Four of these stand at the corners of a robot's aisle, and gears climb them to lift the robot. Take the gear's axis as the datum sideways, the wall's face for depth and the middle of the 132.5 mm high case for height; 64 mm below it and 65 mm above it are free.

The gear has 16 teeth of module 0.8 and spans depth 7 to 12.3 mm. On its wall side it ends in a round stub, 4 mm in diameter, from depth 3.7 to 6.2; the stub should be guided so that the gear stays in mesh. The axis climbs from 59.3 mm below the middle to 37.7 mm above it. At the far wall the part is mounted upside down, and one design must suit all four corners. M3 threads in the wall lie 7.5 mm to one side of the axis, 45 mm above and below the middle. A stalled lift loads each gear with 16 N. The parts run dry. 12,000 a year.

Turned over, the part meets the gear in the other half of its height, so everything is symmetrical about the middle and the teeth run to 62.8 mm both ways. With that, one mould makes all 12,000. Acetal suits it: it slides dry and moulds fine teeth accurately.

The base is 3 mm thick and 127.9 mm long. Two ribs on it form a groove 4.3 mm wide for the 4 mm stub. The stub can float 0.15 mm either way, so the mesh keeps its depth without accurate shaft centres, and the teeth need only a small backlash.

The rack stands beside the groove, up to depth 11, and so overlaps the gear by 4 mm. Its teeth are 1.9 mm thick at the root and 1.8 mm high: 16 x 1.8 / (4 x 1.9² / 6) = 12 MPa. Teeth and groove both lie along the mould's pull, so no slides are needed. The screw holes sit on the free side of the groove.

CAD program (CadQuery, mm):

```python
"""Track."""

from math import pi, radians, tan
import cadquery as cq

TUB_T = 2
HEIGHT = 132.5
MID_Z = HEIGHT / 2
M3_HOLE = 3.4
SIDES = (1, -1)
MODULE = 0.8
PINION = 16
TRACK_BACKLASH = 0.14
PINION_R = MODULE * PINION / 2
TRACK_SCREWS = [(s * 45, -7.5) for s in SIDES]  # (z, x)
PLATE = 3


pitch, length = pi * MODULE, MID_Z - TUB_T - 0.3
root, tip = PINION_R + 1.25 * MODULE, PINION_R - MODULE
half = lambda x: (pitch + TRACK_BACKLASH) / 4 + (PINION_R - x) * tan(radians(20))

track = cq.Workplane("XY", origin=(-11, 0, 0)).box(
    root + 3 + 11, PLATE, 2 * length, centered=(False, False, True)
)

# groove for the gear's stub
groove = (
    cq.Workplane("ZX", origin=(0, PLATE, 0))
    .pushPoints([(0, s * 3.15) for s in SIDES])
    .rect(2 * length, 2)
    .extrude(6 - PLATE)
)

wall = (
    cq.Workplane("ZX", origin=(0, PLATE, 0))
    .center(0, root + 1.25)
    .rect(2 * length, 3.5)
    .extrude(11 - PLATE, taper=0.55)
)

rack = cq.Workplane("XY", origin=(tip, PLATE, 0)).box(
    root - tip, 11 - PLATE, 50 * pitch, centered=(False, False, True)
)

gap = cq.Sketch().polygon(
    [
        (-half(tip), tip),
        (-half(root), root),
        (half(root), root),
        (half(tip), tip),
        (-half(tip), tip),
    ]
)
gaps = (
    cq.Workplane("ZX", origin=(0, PLATE, 0))
    .rarray(pitch, 1, 51, 1)
    .placeSketch(gap)
    .extrude(11 - PLATE)
)

screws = (
    cq.Workplane("ZX")
    .pushPoints(TRACK_SCREWS)
    .circle(M3_HOLE / 2)
    .extrude(PLATE)
)

result = track.union(groove).union(wall).union(rack).cut(gaps).cut(screws)
```
